An air hose for a robot's gripper runs along the top of the forearm and needs something to lie on. With the first hose clamp as datum and x toward the wrist, further clamps sit at x = 457 and 485 mm. Each clamp has a foot of 26 × 72 mm and two M6 screws 58 mm apart across the hose. At the rear a steel plate carries the part on four M6 screws, at x = −55 and −34, y = −22 and 45. Near the front a post 18 mm across, with an M8 screw, stands at x = 431, y = 21. The hose is up to 37 mm thick and swings beyond the last clamp. A fitter may lean on the middle with 100 N. 300 a year, in a dusty hall.

The supports are 465 mm apart, and a fitter's hand is the worst load. A flat 2 mm strip would sag about 17 mm under 100 N, at nearly 190 MPa. Folding both long sides up to 22 mm brings the sag below half a millimetre, and the same sides keep the hose from slipping off.

So it is one laser-cut blank with two bends, in 2 mm stainless 304, which needs no paint to be scratched by the hose.

The floor is 571 mm long. It tapers from 112 mm at the rear, where the off-centre screws need the width, to 72 at the front, just enough for a clamp's foot between the sides. One side runs straight along the hose and only the other slants.

The screws get 6.6 mm holes. The post's hole is 10 mm for an M8, as that support stands on another casting and its position varies more.

The model, in build123d:

```python
"""Hose tray."""

from build123d import *

Z = Vector(0, 0, 1)


def outline(corners):
    """A flat face through corners (u, v) or (u, v, radius)."""
    turn = sum(a[0] * b[1] - a[1] * b[0] for a, b in zip(corners, [*corners[1:], corners[0]]))
    face = Face(Wire.make_polygon([c[:2] for c in corners[::1 if turn > 0 else -1]]))
    for u, v, radius in (c for c in corners if len(c) == 3):
        face = face.fillet_2d(radius, [face.vertices().sort_by_distance((u, v, 0))[0]])
    return face


NARROW_SPAN = 58
STAY_FOOT = Vector(740, -18, 97)  # of the post under the hose tray


def pierce(d, *points):
    with Locations(*points):
        Cylinder(d / 2, 60, mode=Mode.SUBTRACT)


def fold(a, b, height, thick):
    """Bends a flange up along the edge a to b of a sheet that lies to the left of it; the inner radius is one thickness."""
    a, b = Vector(a), Vector(b)
    along = (b - a).normalized()
    side = Plane(origin=a, x_dir=along.cross(Z), z_dir=-along)
    corner = outline([(-1, 0), (2 * thick, 0, 2 * thick), (2 * thick, height), (thick, height), (thick, thick, thick), (-1, thick)])
    extrude(side * corner, (b - a).length, dir=along)


TRAY_THICK = 2
TRAY_AT, TRAY_SKEW, TRAY_LENGTH = Vector(310, 17), -7.5, 485
TRAY_EDGES, TRAY_HIGH = ([(-66, -36), (TRAY_LENGTH + 20, -36)], [(TRAY_LENGTH + 20, 36), (-66, 76)]), 22
TRAY_SCREWS = [Vector(x, y) for x in (-55, -34) for y in (-22, 45)]
TRAY_CLAMPS = {"tray": 0, "tray joint": TRAY_LENGTH - 28, "tray end": TRAY_LENGTH}  # the last one grips the thinner hose that swings

with BuildPart() as tray:
    extrude(outline(TRAY_EDGES[0] + TRAY_EDGES[1]), TRAY_THICK)
    for a, b in TRAY_EDGES:
        fold(a, b, TRAY_HIGH, TRAY_THICK)
    pierce(6.6, *TRAY_SCREWS, *[(x, s * NARROW_SPAN / 2) for x in TRAY_CLAMPS.values() for s in (-1, 1)])
    pierce(10, (Vector(STAY_FOOT.X, STAY_FOOT.Y) - TRAY_AT).rotate(Axis.Z, -TRAY_SKEW))

result = tray.part
```
